A flat belt under a roller table is tensioned by pushing its tail wheel outward, and this part holds the push screw. The wheel sits on a 15 mm thick slide, 160 mm long, bolted to a T-slot in the table's side. At mid-adjustment the slide's inner end is 80 mm from the wheel's axis, and it must move 25 mm each way. The screw is M8 × 80. This part bolts to the same T-slot with M8 screws whose heads are 13 mm across. Belt pull puts up to 1.5 kN on the screw. One per table, 60 a year.

The push screw and the fixing screws would collide if they shared the slot's line, so the block is L-shaped. It is cut from 15 mm S235 plate, the same thickness as the slide, which lets the screw meet the slide's edge at mid-thickness.

The foot is 26 mm wide, with two 9 mm holes 49 mm apart on the slot, one of them at the root of the lug. The lug turns sideways and has an M8 thread 19 mm off that line. There the screw's tail passes the foot with 3 mm to spare.

The lug is 20 mm thick and its face is 110 mm from the wheel's axis. The slide's end can then move from 5 to 55 mm away, and the 80 mm screw fills the whole thread at both ends. Two M8 screws at about 8 kN each, a moderate load for a T-slot, hold 1.2 kN each by friction (0.15). The 1.5 kN push runs 19 mm beside their line, so each takes 0.75 kN along the slot and 1.5 × 19 / 49 = 0.58 kN across it, 0.95 kN together, and the block holds. With both holes behind the lug, 26 mm apart, each screw would take 1.33 kN, and the block would slip and twist at about 1.35 kN, short of the 1.5 kN. The block is zinc-plated.

CAD program (build123d, mm):

```python
"""Take-up block."""

from build123d import *

def grid(us, vs):
    return [(u, v) for u in us for v in vs]


CLEAR = {4: 4.5, 5: 5.5, 6: 6.6, 8: 9, 10: 11, 12: 14, 16: 18}
TAIL_SLIDE = (160, 60, 15)
TAKE_UP_SCREWS = grid((-173, -124), [0])
TAKE_UP_FACE = -110
TAKE_UP_Z = 19
X, Y, Z = Vector(1, 0, 0), Vector(0, 1, 0), Vector(0, 0, 1)
WAY = {"X": X, "Y": Y, "Z": Z}
CUT, MIDDLE = Mode.SUBTRACT, [(0, 0)]


def across(axis, level):
    return {"X": Plane.YZ.offset(level), "Y": Plane.XZ.offset(-level), "Z": Plane.XY.offset(level)}[axis]


def pull(sketch, axis, a, b, mode=Mode.ADD):
    extrude(sketch.sketch, amount=b - a, dir=WAY[axis], mode=mode)


def rod(axis, a, b, d, at=MIDDLE, mode=Mode.ADD):
    with BuildSketch(across(axis, a)) as s, Locations(*at):
        Circle(d / 2)
    pull(s, axis, a, b, mode)


def prism(axis, a, b, points, mode=Mode.ADD):
    with BuildSketch(across(axis, a)) as s:
        Polygon(*points, align=None)
    pull(s, axis, a, b, mode)


def hole(axis, a, b, d, at=MIDDLE):
    rod(axis, a, b, d, at, CUT)


back, step, face = TAKE_UP_SCREWS[0][0] - 14, TAKE_UP_FACE - 20, TAKE_UP_FACE
with BuildPart() as p:
    prism("Z", 0, TAIL_SLIDE[2], [(back, -14), (face, -14), (face, 30), (step, 30), (step, 12), (back, 12)])
    hole("Z", 0, TAIL_SLIDE[2], CLEAR[8], TAKE_UP_SCREWS)
    hole("X", step, face, 8, [(TAKE_UP_Z, TAIL_SLIDE[2] / 2)])

result = p.part
```
